- Job: first gear between a servo motor and the last axis of a robot's wrist.
- Datum: the motor's mounting face, with the shaft pointing to −z.
- Shaft: 22 mm, from a shoulder at z = −6 to its end at z = −44, with a 6 × 6 × 20 mm key.
- Mating gear: 58 teeth of module 2, 20° pressure angle, 104 mm away, with its face from z = −27 to −47.
- The motor goes in with the pinion on it, through a 110 mm hole.
- The next plane of gears begins at z = −51.
- Torque 11.5 N m, 27 N m at peak, both ways, at up to 3,000 rpm, in grease.
- 300 a year.

Centre distance and mating gear leave one tooth count: 2 × 104 / 2 − 58 = 46. The tips are then 96 mm across and pass the 110 mm hole.

At peak the teeth carry 27 / 0.046 = 590 N. Over 20 mm of face that bends them with about 590 / (20 × 2 × 0.4) = 37 MPa. Strength is no problem, so wear decides: 16MnCr5, hobbed and case-hardened. The teeth are thinned by 0.1 mm for running clearance and aren't ground.

A 40 mm hub fills the distance from the teeth back to the shaft's shoulder, which sets the gear's place. It leaves 6 mm of steel over the keyway. The bore is ground 0.03 mm under the shaft and shrunk on, so the key doesn't work loose when the torque reverses.

The gear runs 3 mm past the shaft's end. There the bore opens to 30 mm.

The model, in FreeCAD:

```python
"""Twist pinion."""

import math
import FreeCAD as App
import Part
from FreeCAD import Vector

TIGHT = 0.03  # shrink fit of a keyed gear or a rotor, ground on both sides
BACKLASH = 0.1  # off a tooth's thickness; the teeth are finish-hobbed, not ground
EDGE = 0.5


def polar(radius, angle, z):
    return Vector(radius * math.cos(math.radians(angle)), radius * math.sin(math.radians(angle)), z)


def half_tooth(module, teeth, radius):
    """Half the angle of an involute tooth of 20 degrees at that radius."""
    involute = lambda a: math.tan(a) - a
    pitch_r, pressure = module * teeth / 2, math.radians(20)
    at = math.acos(min(1, pitch_r * math.cos(pressure) / radius))
    return math.degrees((math.pi * module / 2 - BACKLASH) / (2 * pitch_r) + involute(pressure) - involute(at))


def tip_d(module, teeth):
    return module * (teeth + 2)


# A parallel key to DIN 6885 A; on its shaft it lies along z, on the +x side.
KEY_WIDE, KEY_HIGH, KEY_SUNK = 6, 6, 3.5
SHAFT_SHOULDER = -6
SHAFT_D, SHAFT_REACH = 22, 44
HUB_D, RELIEF_D = 40, 30
CASE_REAR = 165
TRAIN_MODULE, PINION_TEETH, TRAIN_WIDE = 2, 46, 20
TWIST_PLANE = 192
PINION_D = tip_d(TRAIN_MODULE, PINION_TEETH)

# In its motor's frame.
z0, z1 = CASE_REAR - TWIST_PLANE - TRAIN_WIDE, CASE_REAR - TWIST_PLANE
relief_z = -SHAFT_REACH - 1
tip_r, hub_r, relief_r = PINION_D / 2, HUB_D / 2, RELIEF_D / 2
bore_r = (SHAFT_D - TIGHT) / 2

# Half section of a turned piece, with a chamfer on each square outer corner.
corners = [
    (tip_r - EDGE, z0),
    (tip_r, z0 + EDGE),
    (tip_r, z1 - EDGE),
    (tip_r - EDGE, z1),
    (hub_r, z1),
    (hub_r, SHAFT_SHOULDER - EDGE),
    (hub_r - EDGE, SHAFT_SHOULDER),
    (bore_r + EDGE, SHAFT_SHOULDER),
    (bore_r, SHAFT_SHOULDER - EDGE),
    (bore_r, relief_z + EDGE),
    (bore_r + EDGE, relief_z),
    (relief_r, relief_z),
    (relief_r, z0 + EDGE),
    (relief_r + EDGE, z0),
]
profile = Part.Face(Part.makePolygon([Vector(r, 0, z) for r, z in corners + corners[:1]]))
# The section starts in a tooth gap, so that the seam is cut away from the teeth.
profile.rotate(Vector(0, 0, 0), Vector(0, 0, 1), 180 / PINION_TEETH)
blank = profile.revolve(Vector(0, 0, 0), Vector(0, 0, 1), 360)

# Tooth gaps
pitch_r = TRAIN_MODULE * PINION_TEETH / 2
root, over_tip = pitch_r - 1.25 * TRAIN_MODULE, pitch_r + 1.1 * TRAIN_MODULE


def point(r, side):
    half_gap = 180 / PINION_TEETH - half_tooth(TRAIN_MODULE, PINION_TEETH, r)
    return polar(r, 180 / PINION_TEETH + side * half_gap, z0)


gap_wire = Part.Wire([
    Part.Arc(point(root, 1), point(pitch_r, 1), point(over_tip, 1)).toShape(),
    Part.LineSegment(point(over_tip, 1), point(over_tip, -1)).toShape(),
    Part.Arc(point(over_tip, -1), point(pitch_r, -1), point(root, -1)).toShape(),
    Part.LineSegment(point(root, -1), point(root, 1)).toShape(),
])
gap = Part.Face(gap_wire).extrude(Vector(0, 0, z1 - z0))
gaps = [gap.rotated(Vector(0, 0, 0), Vector(0, 0, 1), 360 * k / PINION_TEETH) for k in range(PINION_TEETH)]

# Keyway
key_reach = SHAFT_D / 2 - KEY_SUNK + KEY_HIGH + 0.3
keyway = Part.makeBox(key_reach, KEY_WIDE, SHAFT_SHOULDER - z0, Vector(0, -KEY_WIDE / 2, z0))

result = blank.cut(gaps).cut(keyway)
Part.show(result)
```
